A drive wheel turns on a fixed hollow spindle, and the motor has to be carried on the spindle's end. This piece joins them; 600 a year.

From the spindle's end, positive toward the motor: the journal is 59.99 mm, its bore 32 with a 30 mm coupling inside. The end has six M6 threads on a 48 circle and a 4 mm dowel, 6 proud, at radius 24, placed within 0.03. A shim, 60 to 75 mm across, lies at -4 and must be held there, as it sets the wheel bearings' play. The hub, up to 114 mm across, turns at 117 rpm and ends at 5 mm. Its 80 mm lip seal fills -5 to 5 and needs a surface to run on at -2, where its lip lies.

The motor's face is at 15 mm: spigot 63.96 by 6, four M5 screws on 122. It weighs about 5 kg and reacts 12 N m. Cornering pushes 3 kN along the axle through the shim. A wheel rim with a 136 mm opening must slide over everything.

Three jobs meet in one turned piece of C45: hold the shim, carry the seal and centre the motor.

A 4 mm collar slips over the journal with 0.03 mm of play and centres the flange. Its end presses on the shim. Outside, the collar and body form an 80 mm cylinder, ground for the seal, from -3, behind a 1 mm chamfer, up to 7 mm; the flange proper starts there, 2 mm clear of the hub.

The flange is 132 mm across, so the rim passes with 2 mm all round, and 8 mm thick with M5 threads right through. A 64 mm recess, 7 deep, takes the motor's spigot.

Six countersunk M6 screws hold the 8 mm end wall. The 3 kN side force is 500 N each. The journal already centres the flange, so the dowel only sets its angle; its hole is 4.1 mm, which absorbs the scatter in position.

The model, in FreeCAD:

```python
"""Motor flange. Its z is 0 on the spindle's end. It is centred on the ground journal; its nose bears on the shim, and the hub's seal runs on it."""

import math
import FreeCAD as App
import Part
from FreeCAD import Vector

SLIP = 0.04  # half of it is added to the bearing's 60 mm for the collar's bore
LEAD = 0.5  # lead-in chamfer
CLEAR = {3: 3.4, 4: 4.5, 5: 5.5, 6: 6.6, 8: 9, 10: 11}
SINK = 2.24  # head of an ISO 10642 screw, in diameters
BEARING = {6003: (17, 35, 10), 6004: (20, 42, 12), "NJ205": (25, 52, 15), 6901: (12, 24, 6), 32912: (60, 85, 17)}
DISC_FACE_X = -30
SPINDLE_FLANGE, SPINDLE_SHOULDER = (110, 10), (68, 2)  # diameter, length
SPINDLE_BORE = 32
BEARING_GAP, SHIM = 14, (75, 1)  # taper rollers back to back; shims set their end play to 0 to 0.05
WHEEL_BEARING_X = DISC_FACE_X + SPINDLE_FLANGE[1] + SPINDLE_SHOULDER[1]
CUP_X = (WHEEL_BEARING_X + BEARING[32912][2], WHEEL_BEARING_X + BEARING[32912][2] + BEARING_GAP)  # the cups' backs
SHIM_X = CUP_X[1] + BEARING[32912][2]
HUB_SEAL = (80, 100, 10)
NOSE_REACH, NOSE_WALL, NOSE_PCD, NOSE_DOWEL = 4, 8, 48, 4
NOSE_DOWEL_HOLE = NOSE_DOWEL + 0.1  # the journal centres the flange, and the dowel only clocks it
NOSE_X = SHIM_X + SHIM[1] + NOSE_REACH
FLANGE_D, FLANGE_T, FLANGE_PCD, MOTOR_PILOT = 132, 8, 122, (64, 6)
MOTOR_X = 50


def polar(r, angle):
    return r * math.cos(math.radians(angle)), r * math.sin(math.radians(angle))


def bolt_circle(pcd, count, start=0):
    return [polar(pcd / 2, start + k * 360 / count) for k in range(count)]


def half_section(*corners):
    """Section of a turned piece, from corners (diameter, z) or (diameter, z, chamfer)."""
    at, points = [Vector(c[0] / 2, 0, c[1]) for c in corners], []
    for k, corner in enumerate(corners):
        sides = (at[k - 1], at[(k + 1) % len(at)])
        points += [at[k] + (side - at[k]).normalize() * corner[2] for side in sides] if len(corner) > 2 else [at[k]]
    return Part.Face(Part.makePolygon(points + points[:1]))


def hole(x, y, top, d, depth, lead=0):
    tool = Part.makeCylinder(d / 2, depth - lead, Vector(x, y, top - depth))
    if lead:
        tool = tool.fuse(Part.makeCone(d / 2, d / 2 + lead, lead, Vector(x, y, top - lead)))
    return tool


def countersunk(x, y, top, m, through):
    return hole(x, y, top, CLEAR[m], through, lead=(SINK * m - CLEAR[m]) / 2)


NOSE_SCREWS = bolt_circle(NOSE_PCD, 6)
NOSE_DOWEL_AT = polar(NOSE_PCD / 2, 90)
MOTOR_SCREWS = bolt_circle(FLANGE_PCD, 4, 45)

journal, face = BEARING[32912][0] + SLIP / 2, MOTOR_X - NOSE_X
section = half_section((SPINDLE_BORE, 0), (journal, 0), (journal, -NOSE_REACH, LEAD), (HUB_SEAL[0], -NOSE_REACH, 1), (HUB_SEAL[0], face - FLANGE_T), (FLANGE_D, face - FLANGE_T, LEAD),
                       (FLANGE_D, face, LEAD), (MOTOR_PILOT[0], face, 1), (MOTOR_PILOT[0], NOSE_WALL), (SPINDLE_BORE, NOSE_WALL))
flange = section.revolve(Vector(0, 0, 0), Vector(0, 0, 1), 360)

holes = [countersunk(x, y, NOSE_WALL, 6, NOSE_WALL) for x, y in NOSE_SCREWS]
holes.append(hole(*NOSE_DOWEL_AT, NOSE_WALL, NOSE_DOWEL_HOLE, NOSE_WALL))
holes += [hole(x, y, face, 5, FLANGE_T) for x, y in MOTOR_SCREWS]
for tool in holes:
    flange = flange.cut(tool)

result = flange
Part.show(result)
```
